- Carries the turn of a knob up to a steel spindle through roofs of different thickness, in a roof vent.
- Datum: face of the ceiling trim at z 0, z up.
- Spindle: 7.8 mm round with flats 5.8 mm apart. Its end is at z 17 on the thinnest roof and up to 25 mm higher on others. A fixed housing ends at z 53 on the thinnest roof.
- Thrust ring: top at z 29, bore 11.2 mm, outside 15 mm. This part and the knob hang on it.
- Knob: bore 10.6 mm at z 5.3, widening upward by 0.6 degrees a side, with flats 7.1 mm apart up to z 14.9. A 3.5 × 13 mm screw comes from below, its head seated at z 3.3.
- Torque 1.5 N m. Indoors, -20 to 70 °C.
- 40,000 a year.

It has to slide freely on the spindle yet turn with it, so a long socket with two flats does the work. The flats are 6 mm apart, 0.2 mm more than the spindle's, and open slightly upward for draft. The socket runs from z 16.5 to the top at z 52.3, just under the housing. That gives 35 mm of overlap on the thinnest roof and 10 mm when the spindle sits 25 mm higher.

PA6-GF30 is stiff enough and is moulded to final size. The stem is 12.5 mm across at the top and 13 mm at its shoulder, which rests on the thrust ring.

Below, a 10.5 mm shank passes the ring and ends in flats 7 mm apart for the knob. There, 1.5 N m gives about 23 MPa of shear, taking only the round core between the flats. A cored hole gives the screw 11 mm of grip.

The model, in CadQuery:

```python
"""Spindle extension."""

from math import radians, sqrt, tan
import cadquery as cq

PILOT = {2.9: 2.3, 3.5: 2.7}  # cored holes for thread-forming screws
SHAFT_D, SHAFT_Z, NOSE_Z, FLATS, FLATS_L = 8, -55, -19, 6, 35.5  # the extension slides 25 mm on the flats, for roofs of 25 to 50 mm
PIVOT_Z = 72
STEM_D = 12.5
RING_T = 2
SHANK_D = 10.5
TENON_FLATS = 7
TENON_Z = (5.3, 15)
CUP_TOP_Z = 27


def post(d, tip, root, draft=0.6):
    """A drafted boss or cored hole, d across at the height tip."""
    r = d / 2 + abs(root - tip) * tan(radians(draft))
    return (
        cq.Workplane("XZ")
        .polyline([(0, tip), (d / 2, tip), (r, root), (0, root)])
        .close()
        .revolve(360, (0, 0), (0, 1))
    )


def double_d(workplane, d, flats):
    """A round drive section with two flats."""
    r, y = d / 2, flats / 2
    x = sqrt(r**2 - y**2)
    return (
        workplane.moveTo(-x, -y)
        .lineTo(x, -y)
        .threePointArc((r, 0), (x, y))
        .lineTo(-x, y)
        .threePointArc((-r, 0), (-x, -y))
        .close()
    )


def shank():
    """The extension's lower end, which passes through the thrust ring and drives the knob by two flats."""
    tip, shoulder = TENON_Z
    end = post(SHANK_D, tip, CUP_TOP_Z + RING_T)
    y = TENON_FLATS / 2
    grow = shoulder * tan(radians(0.6))
    for s in (-1, 1):
        flat = (
            cq.Workplane("YZ")
            .polyline([(s * (y - grow), 0), (s * SHANK_D, 0), (s * SHANK_D, shoulder), (s * y, shoulder)])
            .close()
            .extrude(SHANK_D, both=True)
        )
        end = end.cut(flat)
    return end


def spindle_socket():
    floor = PIVOT_Z + SHAFT_Z - 0.5
    depth = FLATS_L + 1
    grow = depth * tan(radians(0.5))
    bottom = double_d(cq.Workplane("XY", origin=(0, 0, floor)), SHAFT_D, FLATS)
    return double_d(bottom.workplane(offset=depth), SHAFT_D + 2 * grow, FLATS + 2 * grow).loft()


stem = (
    post(STEM_D, PIVOT_Z + NOSE_Z - 0.7, CUP_TOP_Z + RING_T)
    .union(shank())
    .cut(spindle_socket())
    .cut(post(PILOT[3.5], PIVOT_Z + SHAFT_Z, TENON_Z[0]))
)

result = stem
```
